A router's sprung pressure foot slides on two hardened 16 mm rods. This part holds the rods' upper ends behind the spindle's mounting plate.

Datums: the plate's rear face, its centre line, and the lower of two rows of M6 screws that come through from the front. The rows are 14 mm apart, with screws 24 mm either side of centre. The rods hang 20 mm either side of centre, 27 mm behind the plate. Springs round them push up with 68 N in all, ending 8 mm below the lower row.

On the left a latch bracket hangs past the foot's 80 mm wide tail. Its two M5 screws enter from the side, 9 mm behind the plate, 1 mm below and 15 mm above the lower row.

Room ends 50 mm behind the plate and 23 mm above the lower row. The foot drags with 20 N, 165 mm below the springs' upper ends. 100 a year.

Everything about the foot's alignment depends on two parallel bores square to the block, so I mill it from 6061. The block is 82 mm wide, 46 mm deep and 30 mm high. That keeps it 4 mm inside the room behind and 1 mm below the limit above.

The bores are 0.03 mm smaller than the rods, which are pressed in over the full 30 mm. The drag of 20 N x 165 mm, 3.3 N m, is small for that length. At 82 mm, the left face stands 1 mm outside the foot's tail, so a flat latch bracket clears it.

The holes nearly meet inside. The four M6 threads are 13 mm deep, and their tap drill holes, 16 mm deep at full width, stop 3 mm short of the rod bores. The drill's point runs 1.5 mm further and still leaves 2 mm. The two M5 threads in the side are 8 mm deep and end before the M6 holes.

The model, in build123d:

```python
"""Foot guide.

x = 0 is the plate's centre line. y runs to the rear, with the plate's rear face at y = 72.
z = 0 is the block's underside, 8 mm below the lower row of M6 screws.
GUIDE_Z and the screws' heights are from the floor; the model takes GUIDE_Z off them.
"""

from build123d import *

PITCH = {3: 0.5, 4: 0.7, 5: 0.8, 6: 1, 8: 1.25, 10: 1.5, 12: 1, 16: 2}
ROD_GRIP = 0.03
TOOL_PLATE_T = 15
SPINDLE_OFF = 57
ROD_X = 20
ROD_Y = 99
ROD_D = 16
GUIDE_W = 82
GUIDE_H = 30
GUIDE_BACK = 118
GUIDE_Z = 1054
GUIDE_SCREWS = [(x, GUIDE_Z + z) for x in (-24, 24) for z in (8, 22)]
RODS = [(x, ROD_Y) for x in (-ROD_X, ROD_X)]
LATCH_Y = 81
LATCH_SCREW_Z = (GUIDE_Z + 7, GUIDE_Z + 23)
LEFT = (-1, 0, 0)
FRONT = (0, -1, 0)
DOWN = (0, 0, -1)
UNDER = (Align.CENTER, Align.CENTER, Align.MAX)


def facing(normal, points):
    """A place at each point, with its z out of the face."""
    return [Location(Plane(point, z_dir=normal)) for point in points]


def holes(normal, points, d, depth):
    with Locations(*facing(normal, points)):
        Cylinder(d / 2, depth, align=UNDER, mode=Mode.SUBTRACT)


def tapped(normal, points, m, depth):
    """Blind threads; the tap drill goes three pitches deeper."""
    holes(normal, points, m, depth)
    holes(normal, points, m - PITCH[m], depth + 3 * PITCH[m])


def block(x, y, z, mode=Mode.ADD):
    """A box between two x, two y and two z."""
    with Locations((sum(x) / 2, sum(y) / 2, sum(z) / 2)):
        Box(abs(x[1] - x[0]), abs(y[1] - y[0]), abs(z[1] - z[0]), mode=mode)


def both(width):
    return -width / 2, width / 2


front = SPINDLE_OFF + TOOL_PLATE_T
with BuildPart() as guide:
    block(both(GUIDE_W), (front, GUIDE_BACK), (0, GUIDE_H))
    holes(DOWN, RODS, ROD_D - ROD_GRIP, GUIDE_H)
    tapped(FRONT, [(x, front, z - GUIDE_Z) for x, z in GUIDE_SCREWS], 6, 13)
    tapped(LEFT, [(-GUIDE_W / 2, LATCH_Y, z - GUIDE_Z) for z in LATCH_SCREW_Z], 5, 8)

result = guide.part
```
